Each propeller of a spraying drone has two folding blades, held between a lower and an upper plate; this is that plate, 24,000 a year. From the rotor's axis, the blades turn on 8 mm pins at ±31.5 mm, with 20 mm washers against the plates. A block 28 mm square and 10 mm thick keeps the plates apart, and four M3 screws at (±10, ±7.5) mm hold the stack on the motor. The motor's shaft ends in a 7.8 mm tip that centres it. At 4,300 rpm a blade pulls outward with 2.2 kN, shared by both plates, and lifts with 68 N at about 70% of the 381 mm radius. The blades must be free to fold to either side.

Pull and lift add up in the lower plate. Its half of the pull is 1.1 kN. The lift's moment, 68 N x 267 mm = 18 N m, acts on two plates 13 mm apart and adds 1.4 kN.

With a 3 mm plate 28 mm wide, the section through the centre hole is 20.2 x 3 = 61 mm², so 2.5 kN gives 41 MPa. That is low for 5052-H32 and leaves room for fatigue.

The outline is a slot shape, 88 x 28 mm. Its round ends, of 14 mm radius, support the whole washer and keep 8.5 mm of metal beyond each pin.

A flat part in this number is stamped from strip. The pin holes are then finished to 8.02 mm and the centre hole to 7.82 mm, all in one clamping, since play there would unbalance the rotor. Upper and lower plates are the same.

The centre hole fits the 7.8 mm tip closely: at 8 mm, it would let the propeller, about 0.22 kg, sit 0.1 mm off the axis, which would shake the arm with 4.5 N at 4,300 rpm. At 7.82 mm, on a tip turned to 7.8 h7, about 0.02 mm and 0.9 N remain at most. That tolerance is asked of the shaft's designer.

The part in CadQuery (millimetres):

```python
"""Hub plate."""

import cadquery as cq

PIN_HOLE = 8.02
PILOT_HOLE = 7.82  # centres the propeller on the shaft's 7.8 mm tip; finished together with the pin holes
HUB_SCREWS = [(s * 10, t * 7.5) for s in (1, -1) for t in (1, -1)]
PLATE_L = 88
PLATE_W = 28
PLATE_T = 3
BLADE_PIVOT = 31.5

result = (
    cq.Workplane("XY")
    .slot2D(PLATE_L, PLATE_W)
    .pushPoints([(0, 0)])
    .circle(PILOT_HOLE / 2)
    .pushPoints([(s * BLADE_PIVOT, 0) for s in (1, -1)])
    .circle(PIN_HOLE / 2)
    .pushPoints(HUB_SCREWS)
    .circle(3.3 / 2)
    .extrude(PLATE_T)
)
```
